Five round blue studs decorate the left of a toy robot's chest, in a curved row that gets smaller downward. They must go in together, from inside, and no child may pull one out.

Take the top hole's centre as datum, on a plane P parallel to the chest's parting. The other holes lie 11, 21, 30 and 38 mm lower, and 1.5, 3.5, 5 and 7.5 mm nearer the robot's middle. At P their bores would measure 7.8, 6.7, 5.7, 4.7 and 3.7 mm; they narrow outward by 0.75 degrees a side. The chest's outer skin is about 10, 13, 13, 11 and 8 mm in front of P, from the top down. Moving parts begin 6 mm behind P.

The studs should stand 1 to 2.5 mm out of the skin. We need 50,000 sets a year.

One moulding carries all five studs, so a worker places one piece instead of five. It is blue polycarbonate, tough enough for long thin studs that may take a fall on the chest.

A bar 3 mm wide and 1.6 thick joins the studs at P, well clear of the moving parts. Each stud starts 0.1 mm smaller than its bore at P and has the same 0.75 degree taper. That leaves 0.05 mm a side for cement, which must hold the studs: without it, a stud pulled from outside would slide 3.8 mm before it wedges in its hole.

The domes rise 0.4 of the diameter above their rims and stand 2.0 to 2.4 mm out of the skin, the smallest about 1. Solid studs of 4 mm and more would sink and cool slowly, so the upper four are cored from behind, with walls of about 1.25 mm at the foot. The smallest, 3.4 mm, stays solid: a core pin in it would be only 1.1 mm thick.

The part in build123d (millimetres):

```python
"""Stud strip left, drawn where it sits in the robot: the chest's parting is y = 0, plane P is y = -21, and the top hole's centre is at x = 36, z = 237.
-y points out of the chest, z up and +x to the robot's left."""

import math
from functools import cache
from itertools import accumulate
from build123d import *

WALL = 1.6
DRAFT = 1.5  # of the skins
RIB_DRAFT = 0.75  # of the studs, and of the chest's end walls
PIN_DRAFT = 0.6  # of the studs' cores
SLIP = 0.2
FRONT, BACK = -1, 1
WAIST_Z, TORSO_TOP = 168, 272
TORSO_ROWS = [(WAIST_Z, -32.5, 32.5, 24, 25, 0.72, 0.62), (180, -36, 36, 24, 28, 0.72, 0.7), (192, -41, 41, 28, 30, 0.72, 0.7), (204, -45, 45, 36, 31, 0.76, 0.66), (220, -49, 49, 39, 32, 0.8, 0.62),
              (238, -48, 48, 38, 32, 0.78, 0.6), (254, -43, 43, 32, 30, 0.68, 0.6), (265, -34, 34, 27, 26, 0.6, 0.58), (TORSO_TOP, -22, 22, 20, 20, 0.55, 0.55)]
TORSO_ENDS = None, (1, "flat")
STUDS = [(36, 237, 7.5), (34.5, 226, 6.4), (32.5, 216, 5.4), (31, 207, 4.4), (28.5, 199, 3.4)]  # x, z, diameter
STUD_STRIP_Y, STUD_PROUD = -21, 1.6
UPRIGHT = Plane(origin=(0, 0, 0), x_dir=(0, 0, 1), z_dir=(0, 1, 0))  # rows run up z, lie across x and are pulled along y


def slope(degrees):
    return math.tan(math.radians(degrees))


def between(rows, x):
    """The row at x, on smooth curves through the given rows."""
    k = max(0, min(len(rows) - 2, sum(r[0] <= x for r in rows) - 1))
    before, a, b, after = rows[max(k - 1, 0)], rows[k], rows[k + 1], rows[min(k + 2, len(rows) - 1)]
    h = b[0] - a[0]
    t = (x - a[0]) / h
    return [(1 + 2 * t) * (1 - t) ** 2 * p + t * t * (3 - 2 * t) * q + t * (1 - t) * h * ((1 - t) * (q - o) / (b[0] - before[0]) - t * (r - p) / (after[0] - a[0])) for o, p, q, r in zip(before, a, b, after)]


def stations(rows, wall, ends, count):
    """Rows at even steps along the outline, closed at the ends and moved in by the wall."""
    first, last = (r[0] + way * (wall if end else -bool(wall)) for r, way, end in zip((rows[0], rows[-1]), (1, -1), ends))
    fine = []
    for k in range(301):
        x = first + (last - first) * (1 - math.cos(k * math.pi / 300)) / 2
        row, on = between(rows, x), between(rows, x + 0.01)
        y0, y1, high = (row[i] + way * wall * math.hypot(1, (on[i] - row[i]) * 100) for i, way in ((1, 1), (2, -1), (3, -1)))
        y, wide = (y0 + y1) / 2, (y1 - y0) / 2
        for end, inside in zip(ends, (x - first, last - x)):
            if end and inside < (depth := end[0] - wall):
                f = math.sqrt(1 - (1 - inside / depth) ** 2 * (0.98 if end[1] == "dome" else 0.9))
                wide, high = (wide * f, high * f) if end[1] == "dome" else (wide - depth * (1 - f), high - depth * (1 - f))
        fine.append((x, y, wide, high, row[4]))
    run = [0, *accumulate(math.hypot(b[0] - a[0], max(abs(b[2] - a[2]), abs(b[3] - a[3]))) for a, b in zip(fine, fine[1:]))]
    return [between([(s, *r) for s, r in zip(run, fine)], run[-1] * k / (count - 1))[1:] for k in range(count)]


def half(rows, ends, side, wall=0.0, at=UPRIGHT, count=18, lean=RIB_DRAFT):
    """A smooth, drafted half body through rows, on one side of the parting. An end is (depth, "dome"), (edge radius, "flat") or None: open.
    With wall: the room inside it, which runs a little past the parting and any open end. lean: the draft of its last end."""
    rows = stations([(*r[:3], r[4 if side == BACK else 3], r[-1 if side == BACK else 5]) for r in rows], wall, ends, count)
    sections = []
    for k, (x, y, wide, high, full) in enumerate(rows):
        a, b, part = rows[max(k - 1, 0)], rows[min(k + 1, count - 1)], (x - rows[0][0]) / (rows[-1][0] - rows[0][0])
        steep = min(math.hypot(1, (abs(b[1] - a[1]) + abs(b[2] - a[2])) / (b[0] - a[0])), 3)
        top, tilt = wide - slope(DRAFT) * steep * high, slope(RIB_DRAFT) * (1 - part) - slope(lean) * part
        quarter = [(wide, -0.5 * bool(wall)), (wide + (top - wide) * full, high * full), (top * full * 0.98, high)]
        poles = [at.from_local_coords((x + tilt * h, y + w, side * h)) for w, h in quarter + [(-w, h) for w, h in quarter[::-1]]]
        sections.append(Wire([Edge.make_bspline(poles, [0, 0, 0, 0, 1, 1, 2, 2, 2, 2], 3), Edge.make_line(poles[-1], poles[0])]))
    return Solid.make_loft(sections)


def rod(start, end, d, draft=0.0):
    """A round body that has the diameter d at start and grows by its draft toward end."""
    way = Vector(end) - Vector(start)
    base = Plane(origin=start, z_dir=way)
    return Solid.make_cone(d / 2, d / 2 + way.length * slope(draft), way.length, base) if draft else Solid.make_cylinder(d / 2, way.length, base)


def depth_of(skin, x, z):
    """How far a skin stands from the parting at x, z."""
    return max(abs(point.Y) for point, _ in skin.find_intersection_points(Axis((x, 0, z), (0, 1, 0))))


@cache
def ribcage(side, wall=0.0):
    return half(TORSO_ROWS, TORSO_ENDS, side, wall, count=22)


@cache
def make_stud_strip_left():
    """Five domed studs on a bar that lies inside the chest."""
    with BuildPart() as strip:
        with BuildSketch(Plane.XZ.offset(-STUD_STRIP_Y)):
            for (x, z, d), (x2, z2, _) in zip(STUDS, STUDS[1:]):
                SlotCenterPoint(((x + x2) / 2, (z + z2) / 2), (x, z), 3)
        extrude(amount=WALL)
        for x, z, d in STUDS:
            rim = -depth_of(ribcage(FRONT), x, z) - STUD_PROUD + 0.3 * d
            add(stud(x, z, d, rim))
            if d > 4:
                add(rod((x, STUD_STRIP_Y, z), (x, rim, z), d - 2.3, -PIN_DRAFT), mode=Mode.SUBTRACT)
    return strip.part


def stud(x, z, d, rim):
    length, r = STUD_STRIP_Y - rim, (d + SLIP) / 2
    with BuildPart() as dome:
        with BuildSketch(Plane.XZ):
            with BuildLine():
                Polyline((0, length + 0.4 * d), (0, 0), (r, 0), (r - length * slope(RIB_DRAFT), length))
                TangentArc((0, length + 0.4 * d), (r - length * slope(RIB_DRAFT), length), tangent=(1, 0))
            make_face()
        revolve(axis=Axis.Z)
    return Plane(origin=(x, STUD_STRIP_Y, z), x_dir=(1, 0, 0), z_dir=(0, -1, 0)) * dome.solid()


result = make_stud_strip_left()
```
